- Lid over the limb in the open trough of a prosthetic forearm. Straps press it onto the arm.
- Datum: centre of the wrist ring; x toward the elbow, z up.
- Trough: open from x = 72, with its rim at z = 4 and a 23 mm corner radius at the wrist end. A rebate 3.5 mm wide runs under the rim. The shell is 71 mm wide at x = 72 and 96 mm at the elbow, and its top line, carried on from the wrist, lies at z = 34.
- Three 20 mm straps cross at x = 130, 180 and 230.
- 3 mm of foam goes between lid and limb.
- With the elbow at 90° the upper arm stands upright behind it, as a 90 mm cylinder about x = 291.
- It must follow limbs of slightly different thickness.
- Sweat, 0 to 40 °C. 12 a year.

The lid must bend round the limb under strap tension, so it is thin: 1.2 mm of PETG, which takes repeated flexing better than PLA. It is printed solid, standing on its wrist end.

Its outline lies 6 mm inside the shell at the flanks and 2.3 mm below it at the crown, so it can sink between the walls as the straps tighten. The nose tucks 3.3 mm under the rim, into the rebate. It dips by another 1.2 mm there, which leaves it room to rock when a thicker limb lifts the other end.

The elbow end is scooped to a 48 mm radius about the bent upper arm. It stays 3 mm clear of the arm, and the crown ends at x = 243. The lower rear corners are cut back as well. A raised crease, about 6 mm wide and 1.2 mm high, runs along the crown, and a bead follows the nose.

The model, in FreeCAD:

```python
"""Forearm insert. The lid of the trough, thin enough for the straps to wrap it onto the limb. It rocks on its nose and rides inside the walls."""

import math
import FreeCAD as App
import Part
from FreeCAD import Vector

ELBOW_X = 280
ELBOW_Z = -6
ELBOW_RANGE = 90
PLAY = 0.2  # a side, between printed faces
FOREARM_ROWS = [(0, 34, 34, 34, 2), (30, 34, 34, 34, 2), (65, 35, 35, 34, 2), (105, 38, 39, 34, 2.1), (145, 42, 46, 34, 2.1), (185, 46, 52, 34, 2.2), (225, 48, 55, 34, 2.2), (280, 48, 55, 33, 2.2)]
RIM_Z, OPENING_X, OPENING_R = 4, 72, 23
BORE_END = 65  # the floor of the wrist spindle's bore
INSERT_SUNK, INSERT_NARROW, INSERT_T, INSERT_TUCK, INSERT_END = 2.3, 6, 1.2, 3.5, 256  # sunk under the shell's outline at the crown and at the flanks
INSERT_RIDGE, INSERT_RIDGE_W, INSERT_BEAD, INSERT_BEAD_FROM, INSERT_BEAD_W = 1.2, 7, 1.4, 1.2, 2.6  # the crease along its crown, and the bead round its nose
INSERT_DIP, INSERT_DIP_TO = 1.2, 105  # its nose dips under the rim, which leaves it room to rock
LUG_OUT = 58
CUFF_R = 52
CUFF_WALL = 4
CUFF_Z = -11
CUFF_TOP = 203
ELBOW = App.Placement(Vector(ELBOW_X, 0, ELBOW_Z), App.Rotation())


def sin(degrees):
    return math.sin(math.radians(degrees))


def cos(degrees):
    return math.cos(math.radians(degrees))


def steps(start, end, count):
    return [start + (end - start) * k / count for k in range(count + 1)]


def row_at(rows, x):
    """The sizes at x, on curves that pass through the rows and never overshoot them."""
    x = min(max(x, rows[0][0]), rows[-1][0])
    k = min(sum(row[0] <= x for row in rows), len(rows) - 1) - 1
    span = rows[k + 1][0] - rows[k][0]
    t, sizes = (x - rows[k][0]) / span, []
    for column in range(1, len(rows[0])):
        near = [min(max(i, 0), len(rows) - 2) for i in (k - 1, k, k + 1)]
        rates = [(rows[i + 1][column] - rows[i][column]) / (rows[i + 1][0] - rows[i][0]) for i in near]
        p, q = (2 * a * b / (a + b) * span if a * b > 0 else 0 for a, b in zip(rates, rates[1:]))
        sizes.append((1 - t) ** 2 * ((1 + 2 * t) * rows[k][column] + t * p) + t * t * ((3 - 2 * t) * rows[k + 1][column] + (t - 1) * q))
    return sizes


def oval_point(angle, half, under, over, fullness):
    """(y, z) on an oval: fullness 2 is an ellipse, more is squarer."""
    c, s = cos(angle), sin(angle)
    r = (abs(c) ** fullness + abs(s) ** fullness) ** (-1 / fullness)
    return half * r * c, (over if s > 0 else under) * r * s


def outline(x, points):
    curve = Part.BSplineCurve()
    curve.interpolate(Points=[Vector(x, y, z) for y, z in points], PeriodicFlag=True, Parameters=[float(k) for k in range(len(points) + 1)])
    return Part.Wire([curve.toShape()])


def oval(x, half, under, over, fullness, count=24):
    return outline(x, [oval_point(a, half, under, over, fullness) for a in steps(-90, 270, count)[:-1]])


def loft(wires):
    return Part.makeLoft(wires, True, False, False, 8)


def rod(start, end, diameter):
    return Part.makeCylinder(diameter / 2, (end - start).Length, start, end - start)


def ease(t):
    t = min(max(t, 0), 1)
    return t * t * (3 - 2 * t)


def insert_sizes(x, sunk=0, dip=INSERT_DIP):
    half, under, over, fullness = row_at(FOREARM_ROWS, x)
    nose = dip * ease((INSERT_DIP_TO - x) / (INSERT_DIP_TO - OPENING_X))
    return [half - INSERT_NARROW - sunk, under - INSERT_NARROW - sunk, over - INSERT_SUNK - nose - sunk, fullness]


def insert_skin(sunk=0, dip=INSERT_DIP):
    return loft([oval(x, *insert_sizes(x, sunk, dip)) for x in steps(BORE_END, INSERT_END + 5, 25)])


def side_point(x, z):
    return Vector(x, -2 * LUG_OUT, z)


def side_prism(edges):
    """A profile in side view, carried across the whole width."""
    return Part.Face(Part.Wire(edges)).extrude(Vector(0, 4 * LUG_OUT, 0))


def opening(grown=0):
    """The trough's opening, seen from the side."""
    x, z, r = OPENING_X - grown, RIM_Z - grown, OPENING_R + grown
    start, end = side_point(x, z + r), side_point(x + r, z)
    middle = side_point(x + r - r * cos(45), z + r - r * sin(45))
    corner = Part.Arc(start, middle, end).toShape()
    sides = Part.makePolygon([end, side_point(x + ELBOW_X, z), side_point(x + ELBOW_X, z + 80), side_point(x, z + 80), start])
    return side_prism([corner] + sides.Edges)


def behind(points, toward):
    """All that lies beyond a curve in side view, toward +x or -x."""
    curve = Part.BSplineCurve()
    curve.interpolate([side_point(x, z) for x, z in points])
    (x0, z0), (x1, z1) = points[0], points[-1]
    corners = [(x1, z1), (x1, z1 - 20), (x0 + 60 * toward, z1 - 20), (x0 + 60 * toward, z0), (x0, z0)]
    return side_prism([curve.toShape()] + Part.makePolygon([side_point(x, z) for x, z in corners]).Edges)


def between(start, end):
    return Part.makeBox(end - start, 200, 200, Vector(start, -100, -100))


def ridge_section(point):
    center = point - Vector(0, 0, INSERT_RIDGE)
    ellipse = Part.Ellipse(center + Vector(0, INSERT_RIDGE_W / 2, 0), center + Vector(0, 0, 2 * INSERT_RIDGE), center)
    return Part.Wire([ellipse.toShape()])


CUFF_LINER_R = CUFF_R - CUFF_WALL

crown = [Vector(x, 0, insert_sizes(x)[2]) for x in steps(OPENING_X + INSERT_BEAD_FROM + 1, INSERT_END + 4, 24)]
lid = insert_skin()
lid = lid.fuse(loft([ridge_section(point) for point in crown]))
band = opening(-INSERT_BEAD_FROM).cut(opening(-INSERT_BEAD_FROM - INSERT_BEAD_W))
lid = lid.fuse(insert_skin(-INSERT_BEAD).common(band.common(between(OPENING_X, OPENING_X + OPENING_R))))
lid = lid.cut(insert_skin(INSERT_T))
lid = lid.common(opening(INSERT_TUCK - PLAY))
lid = lid.common(between(0, INSERT_END))
lid = lid.cut(behind([(INSERT_END + 1, 20), (INSERT_END - 3, 11), (INSERT_END - 9, 4), (INSERT_END - 16, -1)], 1))
# Its end is scooped, and stays a foam's thickness clear of the upper arm at the elbow's full bend
upper_arm = ELBOW * App.Placement(Vector(0, 0, 0), App.Rotation(Vector(0, 1, 0), -ELBOW_RANGE))
lid = lid.cut(rod(upper_arm.multVec(Vector(0, 0, CUFF_Z)), upper_arm.multVec(Vector(CUFF_TOP, 0, CUFF_Z)), 2 * CUFF_LINER_R))

result = lid.removeSplitter()
Part.show(result)
```
